- The owner sets a mower's cutting height by sliding the blade motor's housing up or down; this part then holds it.
- Datum: housing axis, at the underside of a steel ring on the mower's floor; down is negative; mm.
- Housing: turned aluminium, Ø70, passing right through. The unit weighs about 1.4 kg. A separate key takes its torque.
- Fixing points: pilot holes for 4.2 mm screws on radius 52, at 210° and 330°. The screw at 90° belongs to the steel ring alone; its head, 8 mm across, hangs down to −3.5.
- Tool: one hex key, from the side, under the mower. Tightening torque about 1 N·m, but expect 3.
- The blade's top face comes up to −40.
- Wet clippings and grit. 8,000 a year.

One hex key means one screw, so I choose a slit ring closed by an M5 screw and a captive nut. At 1 N·m the screw pulls about 1 / (0.2 × 0.005) = 1,000 N. Counting only 2,000 N of pressure on the housing and a friction of 0.15, it holds 300 N against a weight of 14 N.

The ring is moulded in glass-filled polyamide, 18 mm high with a 4 mm wall. It grips on a plain land 10 mm high at the screw's level; above and below, the bore opens with draft.

The ears are 6 mm thick. Gussets above and below the screw tie each ear to the ring, so that it doesn't fold when the owner overtightens. On one side they stand 8.1 mm apart and hold the nut by its flats; on the other, 8.8 mm, for the screw's head. The flange has ears at 210° and 330° only.

The model, in build123d:

```python
"""Height collar. A slit collar under the floor ring; its top is z = 0."""

import math
from build123d import *

SIDES = (1, -1)
DOWN = (0, 0, -1)
WALL = 3
DRAFT = 1
CLEAR = 4.6
HOUSING_D = 70
RING_SCREW_R = 52
RING_SCREWS = (90, 210, 330)
COLLAR_H, COLLAR_WALL, COLLAR_SLIT, COLLAR_EAR, COLLAR_SCREW_Z, COLLAR_LAND = 18, 4, 3, (45, 6), -11.5, 10
COLLAR_GUSSET = dict(top=-5, tip=(9, 51), foot=(27, 27), root=2.5)  # one above and one below the clamp screw tie each ear to the ring
GUSSET_GAPS = {1: 8.8, -1: 8.1}  # between them: room for the M5 screw's head, and a seat that holds the nut by its flats


def polar(r, angle):
    return r * math.cos(math.radians(angle)), r * math.sin(math.radians(angle))


def tan(angle):
    return math.tan(math.radians(angle))


def prism(plane, points, start, end):
    """The polygon on that plane, from start to end along its normal."""
    return Solid.extrude(Face(Wire.make_polygon([plane.from_local_coords((u, v, start)) for u, v in points])), plane.z_dir * (end - start))


def peg(at, way, d, length, draft=0):
    """A round boss or core pin, d across where it starts; it narrows by its draft, or widens if that is negative."""
    plane = Plane(origin=at, z_dir=way)
    return Solid.make_cone(d / 2, d / 2 - length * tan(draft), length, plane) if draft else Solid.make_cylinder(d / 2, length, plane)


def lathe(points):
    """The (radius, z) polygon, turned about z."""
    return Solid.revolve(Face(Wire.make_polygon([(r, 0, z) for r, z in points])), 360, Axis.Z)


def tapered(face, z0, z1, draft=DRAFT):
    """The plan at the height z0, drawn up or down to z1 as it narrows by its draft."""
    way = Vector(0, 0, z1 - z0)
    face = face.moved(Pos(0, 0, z0))
    return Solid.extrude_taper(face if face.normal_at().dot(way) > 0 else -face, way, draft)


def mirrored(half):
    """The points of the left half, then those of the right."""
    return [*half, *((-p[0], *p[1:]) for p in half[::-1])]


def ring_screws():
    return [polar(RING_SCREW_R, angle) for angle in RING_SCREWS]


def eared(d, screws):
    """A disc with a round ear for each screw."""
    with BuildSketch() as plan:
        Circle(d / 2)
        for x, y in screws:
            with Locations((x * 0.85, y * 0.85)):
                SlotCenterToCenter(RING_SCREW_R * 0.3, 14, rotation=math.degrees(math.atan2(y, x)))
        fillet([corner for corner in plan.vertices() if abs(Vector(corner).length - d / 2) < 0.01 and abs(corner.Y) > 0.01], 3)
        with Locations(*screws):
            Circle(CLEAR / 2, mode=Mode.SUBTRACT)
    return plan.face()


def collar_slit():
    half = lambda z: COLLAR_SLIT / 2 + (COLLAR_SCREW_Z - z) * tan(0.55)
    return prism(Plane.XZ, mirrored([(half(z), z) for z in (0, -COLLAR_H)]), -100, 0)


r, (screw_y, ear), (top, tip, foot, root) = HOUSING_D / 2 + 0.05, COLLAR_EAR, COLLAR_GUSSET.values()
side, reach, lean = COLLAR_SLIT / 2 + ear, foot[0] + 1, tan(0.55)
with BuildPart() as collar:
    # both ears with their gussets, which have their draft sideways
    add(prism(Plane.XY, [(0, tip[1] + tip[0] * tan(DRAFT)), *mirrored([tip, foot])], top, -COLLAR_H))
    add(prism(Plane.XZ, [(0, top), *mirrored([(reach, top - reach * lean), (reach, 0)])], -60, 0), mode=Mode.SUBTRACT)
    for way, gap in GUSSET_GAPS.items():
        channel = [(way * x, COLLAR_SCREW_Z + up * (gap / 2 + (x - side) * lean)) for up in SIDES for x in (side, reach)[::up]]
        add(prism(Plane.XZ, channel, -60, 0), mode=Mode.SUBTRACT)
    add(tapered(eared(2 * (r + COLLAR_WALL), ring_screws()[1:]), 0, -WALL, 0))
    add(peg((0, 0, -WALL), DOWN, 2 * (r + COLLAR_WALL), COLLAR_H - WALL, DRAFT))
    fillet([edge for edge in collar.edges() if abs(abs(edge.center().X) - side) < 0.01 and r < edge.center().Y < r + COLLAR_WALL], root)
    add(peg((-side, screw_y, COLLAR_SCREW_Z), (1, 0, 0), 5.5, 2 * side), mode=Mode.SUBTRACT)
    # the bore grips by a plain land at the screw's height
    add(lathe([(0, 0), (r + 0.15, 0), (r, COLLAR_SCREW_Z + COLLAR_LAND / 2), (r, COLLAR_SCREW_Z - COLLAR_LAND / 2), (r + 0.4, -COLLAR_H), (0, -COLLAR_H)]), mode=Mode.SUBTRACT)
    add(collar_slit(), mode=Mode.SUBTRACT)

result = collar.part
```
